- Turns the steered wheel of a driverless vehicle by walking round a fixed ring gear.
- Ring gear: external, 120 teeth, module 2, 20° pressure angle, face width 17 mm. Distance between axes: 156 mm.
- Datum: lower face of the ring's teeth, up positive.
- Motor shaft: 15 mm, seat from −12 to +17, with a shoulder below and a circlip above. Its key is 5 × 5 × 25 mm and stands 2 mm out of the shaft.
- Below −2 the shaft stands in a 40 mm hole.
- Torque: 30 N m rated, 53 N m peak, reversing all day.
- Greased, indoor use; 50 a year.

The centre distance sets the teeth: 2 × 156/2 − 120 = 36. The pitch circle is 72 mm, so peak torque puts 53/0.036 = 1.47 kN on a tooth. Over 17 mm of face that is about 115 MPa at the root (form factor 0.38), which 42CrMo4 bears without hardening. The blank is turned, the keyway broached and the teeth hobbed. Each tooth is 0.1 mm thinner than nominal for backlash.

The key decides the length. At peak it carries 53/0.0075 = 7.1 kN. A key only as long as the teeth would have 12 mm of straight flank, and 295 MPa on it. A 26 mm hub extends the pinion to 29 mm and takes the full key: 20 mm of flank and 177 MPa. The hub reaches down into the 40 mm hole, so it adds no height.

The model, in build123d:

```python
"""Steering pinion, drawn upside down: z = 0 is the top of its teeth, 17 above the datum, and z points down."""

import math
from build123d import *

UP = (0, 0, 1)
SIDES = (-1, 1)
STEER_MODULE = 2
STEER_TEETH = 36
STEER_GEAR_W = 17
STEER_SHAFT = 15
BACKLASH = 0.1
GEAR_HUB_D, GEAR_L = 26, 29  # hub diameter; length over teeth and hub
GEAR_KEY = (25, 5, 3, 2.3)


def polar(r, degrees):
    return r * math.cos(math.radians(degrees)), r * math.sin(math.radians(degrees))


def span(size, middle=0):
    return middle - size / 2, middle + size / 2


def outline(points, plane=Plane.XY):
    """A closed sketch through (x, y) or (x, y, corner radius)."""
    corners = [p[:2] for p in points]
    if sum(a[0] * b[1] - a[1] * b[0] for a, b in zip(corners, corners[1:] + corners[:1])) < 0:
        corners.reverse()
    with BuildSketch(plane) as sketch:
        Polygon(*corners, align=None)
        for x, y, radius in (p for p in points if len(p) == 3 and p[2]):
            fillet(sketch.vertices().sort_by_distance((x, y, 0))[0], radius)
    return sketch.sketch


def prism(points, z, plane=Plane.XY, mode=Mode.ADD):
    extrude(outline(points, plane.offset(z[0])), amount=z[1] - z[0], dir=plane.z_dir, mode=mode)


def block(x, y, z, r=0, plane=Plane.XY, mode=Mode.ADD):
    prism([(x[0], y[0], r), (x[1], y[0], r), (x[1], y[1], r), (x[0], y[1], r)], z, plane, mode)


def pocket(x, y, z, r=0, plane=Plane.XY):
    block(x, y, z, r, plane, Mode.SUBTRACT)


def boss(d, z, at=((0, 0),), plane=Plane.XY, mode=Mode.ADD):
    with BuildSketch(plane.offset(z[0])) as sketch:
        with Locations(*at):
            Circle(d / 2)
    extrude(sketch.sketch, amount=z[1] - z[0], dir=plane.z_dir, mode=mode)


def turned(points, mode=Mode.ADD):
    """Revolves (radius, z) points about z."""
    revolve(outline(points, Plane.XZ), Axis.Z, mode=mode)


def flank(module, teeth, root, tip, thinner):
    """(radius, half angle) along an involute flank of 20 degrees."""
    pitch, pressure = module * teeth / 2, math.radians(20)
    base = pitch * math.cos(pressure)
    half = (math.pi * module / 2 - thinner) / (2 * pitch) + math.tan(pressure) - pressure
    first, last = (math.sqrt(max(r * r / base / base - 1, 0)) for r in (root, tip))
    rolls = [math.sqrt(first ** 2 + (last ** 2 - first ** 2) * k / 5) for k in range(6)]
    return [(base * math.hypot(1, roll), math.degrees(half - roll + math.atan(roll))) for roll in rolls]


def gear(module, teeth, z, root=None, tip=None, thinner=BACKLASH, mode=Mode.ADD):
    """Spur teeth, the first one along x."""
    root, tip = root or module * (teeth / 2 - 1.25), tip or module * (teeth / 2 + 1)
    side, edges = flank(module, teeth, root, tip, thinner), []
    foot, crest = side[0][1], side[-1][1]
    for k in range(teeth):
        a, step = 360 * k / teeth, 360 / teeth
        for s in SIDES:
            edges.append(Edge.make_spline([Vector(polar(r, a + s * half)) for r, half in side]))
            if side[0][0] > root + 0.01:
                edges.append(Edge.make_line(polar(root, a + s * foot), polar(side[0][0], a + s * foot)))
        edges.append(Edge.make_three_point_arc(polar(tip, a - crest), polar(tip, a), polar(tip, a + crest)))
        edges.append(Edge.make_three_point_arc(polar(root, a + foot), polar(root, a + step / 2), polar(root, a + step - foot)))
    extrude(Pos(0, 0, z[0]) * Face(Wire.combine(edges, tol=1e-4)[0]), amount=z[1] - z[0], dir=UP, mode=mode)


def key_way(d, length, key):
    pocket((0, d / 2 + key[3]), span(key[1]), (0, length))


def keyed_hub(d):
    boss(GEAR_HUB_D, (0, GEAR_L))
    turned([(0, 0), (d / 2 + 0.5, 0), (d / 2, 0.5), (d / 2, GEAR_L - 0.5), (d / 2 + 0.5, GEAR_L), (0, GEAR_L)], Mode.SUBTRACT)
    key_way(d, GEAR_L, GEAR_KEY)


with BuildPart() as pinion:
    gear(STEER_MODULE, STEER_TEETH, (0, STEER_GEAR_W))
    keyed_hub(STEER_SHAFT)

result = pinion.part
```
